The gondola of our blimp both stands and hangs on two of these, front and rear. That is 24 a year.

Datum is the middle of the gondola's flat underside. The bow is held there by M4 screws 45 mm either side. Each side also carries a skid tube, 20 mm in diameter, with its axis 230 mm down and 182 mm out. An M4 screw goes through the tube, across the ship.

On each side suspension lines end at an M6 eye bolt, seated 74 mm down and 111 mm out. They pull with up to 100 N, outward and 43 degrees above the horizontal. A hard landing pushes each skid tube up with 93 N.

It works outdoors on concrete and wet grass. The underside is a thin plastic shell, so spread the pressure.

One strip can be both landing leg and sling. I cut it from 4 mm 5052-H32, 50 mm wide, and fold it four times, with inside radii of 4 mm. A welded tube frame would need a jig and more joints.

The middle is flat for about 142 mm, so it presses on the shell over an area and not only at the screws. The legs then slope down at 65 degrees and end in upright tabs, to which the skid tubes are screwed.

Landing is the worst case. 93 N at a lever of 137 mm is 12.7 N m at the screw holes. There 45.5 x 4²/6 = 121 mm³ remain, which gives 105 MPa against a yield of about 190. The lines' 100 N give about 84 MPa at the same place.

A 6.6 mm hole, 80 mm down each leg, takes the eye bolt square to the sheet.

The part in FreeCAD (millimetres):

```python
"""Skid bow. Also the sling in which the gondola sits: the suspension lines end on its legs."""

import math
import FreeCAD as App
import Part
from FreeCAD import Vector

M4_CLEAR = 4.5
SHAFT_Z = 295
THICK_SHEET = 4
SKID_SCREW_Y = 45
TUB_FLOOR = -55
BOW_W, BOW_FLAT, BOW_ANGLE, BOW_TAB = 50, 75, 65, 34
HANGER_DOWN = 80
HANGER_HOLE = 6.6
RUNNER_D = 20

X_AXIS, Y_AXIS, Z_AXIS = Vector(1, 0, 0), Vector(0, 1, 0), Vector(0, 0, 1)
QUARTER = App.Rotation(X_AXIS, 90)


def strip(points, thickness, width):
    """A bent strip along its middle line in YZ; the inside radius of each bend is one thickness."""
    line = [Vector(0, *p) for p in points]
    ways = [(b - a).normalize() for a, b in zip(line, line[1:])]
    pairs = list(zip([ways[0], *ways], [*ways, ways[-1]]))
    aside = [QUARTER.multVec(a + b) * (thickness / 2 / (1 + a.dot(b))) for a, b in pairs]
    edge = [p + s for p, s in zip(line, aside)] + [p - s for p, s in zip(line, aside)][::-1]
    body = Part.Face(Part.makePolygon(edge + edge[:1])).extrude(Vector(width, 0, 0))
    body.translate(Vector(-width / 2, 0, 0))
    for p, s, (a, b) in list(zip(line, aside, pairs))[1:-1]:
        inward = s * math.copysign(1, a.cross(b).x)
        for corner, radius in ((p + inward, thickness), (p - inward, 2 * thickness)):
            bend = min(body.Edges, key=lambda e: e.CenterOfMass.distanceToPoint(corner))
            body = body.makeFillet(radius, [bend])
    return body


def cross_cuts(d):
    return [Part.makeCylinder(d / 2, THICK_SHEET, Vector(0, y, -THICK_SHEET)) for y in (-SKID_SCREW_Y, SKID_SCREW_Y)]


RUNNER_Z = RUNNER_D / 2 - SHAFT_Z
BOW_FOOT = RUNNER_Z - TUB_FLOOR - 9
BOW_Y = BOW_FLAT - (BOW_FOOT + BOW_TAB + THICK_SHEET / 2) / math.tan(math.radians(BOW_ANGLE))
BOW_HALF = [(BOW_FLAT, -THICK_SHEET / 2), (BOW_Y, BOW_FOOT + BOW_TAB), (BOW_Y, BOW_FOOT)]
BOW_LINE = [*[(-y, z) for y, z in BOW_HALF[::-1]], *BOW_HALF]
BOW_LEG = App.Rotation(X_AXIS, -BOW_ANGLE).multVec(Y_AXIS)
HANGER_OUT = QUARTER.multVec(BOW_LEG)
HANGER = Vector(0, *BOW_HALF[0]) + BOW_LEG * HANGER_DOWN + HANGER_OUT * (THICK_SHEET / 2)

bow = strip(BOW_LINE, THICK_SHEET, BOW_W)
foot_hole = Part.makeCylinder(M4_CLEAR / 2, 3 * BOW_Y, Vector(0, -1.5 * BOW_Y, RUNNER_Z - TUB_FLOOR), Y_AXIS)
hanger_hole = Part.makeCylinder(HANGER_HOLE / 2, 2 * THICK_SHEET, HANGER, HANGER_OUT * -1)
hanger_holes = [hanger_hole, hanger_hole.rotated(Vector(0, 0, 0), Z_AXIS, 180)]

result = bow.cut([*cross_cuts(M4_CLEAR), foot_hole, *hanger_holes])
Part.show(result)
```
